Five a year, please, of the piece that joins a survey prism to its socket on a floating sounder.

Datum is the socket's top face. Below it is a 16 mm bore, 22 mm deep, in hard-anodised aluminium. An M6 thumb screw comes in from the side, 11 mm down. Above sits a prism with a 30 mm hub and a 5/8 inch-11 socket 15.5 mm deep; its top is about 98 mm above the hub's seat. Slackened one turn, the screw must let the prism turn freely but not lift out. The crew drop it in by hand, often tilted, so it must not jam. A knock can put 200 N sideways on the prism's top. Rain and spray.

The thread takes every knock and the piece lives in spray, so I turn it from 316 bar in two chuckings.

**Below the face.** The spigot is 15.9 mm across and 20 mm long, with 0.1 mm of play in the bore. Its end tapers to 13 mm, and below the groove only a 1 mm land is full size, too short to wedge when it goes in tilted. The groove is 13 mm across and 7 mm wide. The M6 screw bears on its floor. One turn back is 1 mm, less than the groove's 1.45 mm depth, so the stem turns but stays in.

**Above it.** A 26 x 4 mm collar rests on the socket and seats the hub. The 5/8-11 stud is 14 mm long, short of the prism's 15.5, with a 12.6 mm relief at its root so that the hub can screw right down.

The relief is the weak place: 200 N x 98 mm over 196 mm³ = 100 MPa, against a yield of 205.

CAD program (FreeCAD, mm):

```python
"""Prism stem. Rests on its collar; the thumb screw bears on the floor of the groove."""

import FreeCAD as App
import Part
from FreeCAD import Vector

SOCKET_H = 26
SOCKET_BORE = 16
CLAMP_Z = 15
STEM_PLAY, STEM_L, STEM_COLLAR, STEM_GROOVE = 0.1, 20, (26, 4), (13, 7)
STEM_TIP, STEM_LAND, STEM_LEAD = 13, 1, 1.2  # a long taper and a land too short to wedge; the lead-in above the groove
SURVEY_D = 25.4 * 5 / 8
SURVEY_L = 14
SURVEY_RELIEF = (12.6, 4)

r, (collar_d, collar_h), (groove_d, groove_w) = (SOCKET_BORE - STEM_PLAY) / 2, STEM_COLLAR, STEM_GROOVE
groove, top, (relief_d, relief_w) = CLAMP_Z - SOCKET_H, collar_h + SURVEY_L, SURVEY_RELIEF
low, high = groove - groove_w / 2, groove + groove_w / 2
points = [Vector(x, 0, z) for x, z in (
    (0, -STEM_L), (STEM_TIP / 2, -STEM_L), (r, low - STEM_LAND), (r, low), (groove_d / 2, low),
    (groove_d / 2, high), (r - STEM_LEAD, high), (r, high + STEM_LEAD), (r, 0), (collar_d / 2, 0), (collar_d / 2, collar_h),
    (relief_d / 2, collar_h), (relief_d / 2, collar_h + relief_w), (SURVEY_D / 2, collar_h + relief_w),
    (SURVEY_D / 2, top - 1.5), (SURVEY_D / 2 - 1.5, top), (0, top))]
profile = Part.Face(Part.makePolygon(points + points[:1]))
stem = profile.revolve(Vector(0, 0, 0), Vector(0, 0, 1), 360)

result = stem
Part.show(result)
```
